- One of two masses, left and right of a middle block, that balance part of a robot's forearm. They swing with a crank about the shoulder.
- At least 7.5 kg each.
- Datum: x = 0 is the plane where the middle block meets the crank, x pointing away from the shoulder; y is up to within 11° with the crank level.
- Middle block: 100 mm thick, with M12 threads 27 deep in each side at (28, −48) and (66, −56).
- Room in side view: x from 0 to 115, y from −105 to 35. A stop lug passes below and the turret behind.
- Room sideways: 108 mm from the block's side to the turret's wing.
- It starts and stops with the arm all day; dust, and knocks in transport.
- 400 a year, and stores wants one part number for both sides.

Only mass in a tight space matters here, so plain S235 plate is flame-cut to the outline and drilled on the mill.

At 100 mm thick it leaves 8 mm to the wing. The outline is about 100 mm by 130 mm, with outer corners rounded 36 and 40 mm where it swings past its neighbours. About 115 cm² x 10 cm x 7.85 g/cm³, less the holes, gives 8.7 kg.

Two M12 x 110 screws pass right through. Their heads sink 13 mm, which leaves 87 mm of grip and 23 mm of thread in the middle block. The holes are counterbored from both faces, so the same piece serves left or right, with the heads in whichever face is outside.

The cut edges are broken 0.5 mm, since fitters lift it by hand, and it is painted. The flame-cut rim needs no machining because nothing seats on it.

The part in CadQuery (millimetres):

```python
"""Side weight."""

import cadquery as cq

CLEARANCE = 13.5  # M12, ISO 273, medium
HEAD = 18  # M12, ISO 4762
EDGE_BREAK = 0.5  # chamfer on cut edges that a hand meets

WEIGHT_SIDE = [(0, -100, 10), (98, -88, 36), (100, 28, 40), (0, 30, 10)]  # x, y, corner radius
SIDE_WEIGHT_T = 100
SIDE_WEIGHT_SPOTS = [(28, -48), (66, -56)]  # counterbored from both faces, so that a side weight fits either side
SINK_D = HEAD + 2
SINK = 13

weight = (
    cq.Workplane("XY", origin=(0, 0, -SIDE_WEIGHT_T / 2))
    .polyline([(x, y) for x, y, r in WEIGHT_SIDE])
    .close()
    .extrude(SIDE_WEIGHT_T)
)
for x, y, r in WEIGHT_SIDE:
    weight = weight.edges("|Z").edges(cq.selectors.NearestToPointSelector((x, y, 0))).fillet(r)
weight = weight.faces("|Z").edges().chamfer(EDGE_BREAK)

weight = (
    weight.copyWorkplane(cq.Workplane("XY", origin=(0, 0, SIDE_WEIGHT_T / 2)))
    .pushPoints(SIDE_WEIGHT_SPOTS)
    .cboreHole(CLEARANCE, SINK_D, SINK)
)
lower_sinks = (
    cq.Workplane("XY", origin=(0, 0, -SIDE_WEIGHT_T / 2))
    .pushPoints(SIDE_WEIGHT_SPOTS)
    .circle(SINK_D / 2)
    .extrude(SINK)
)

result = weight.cut(lower_sinks)
```
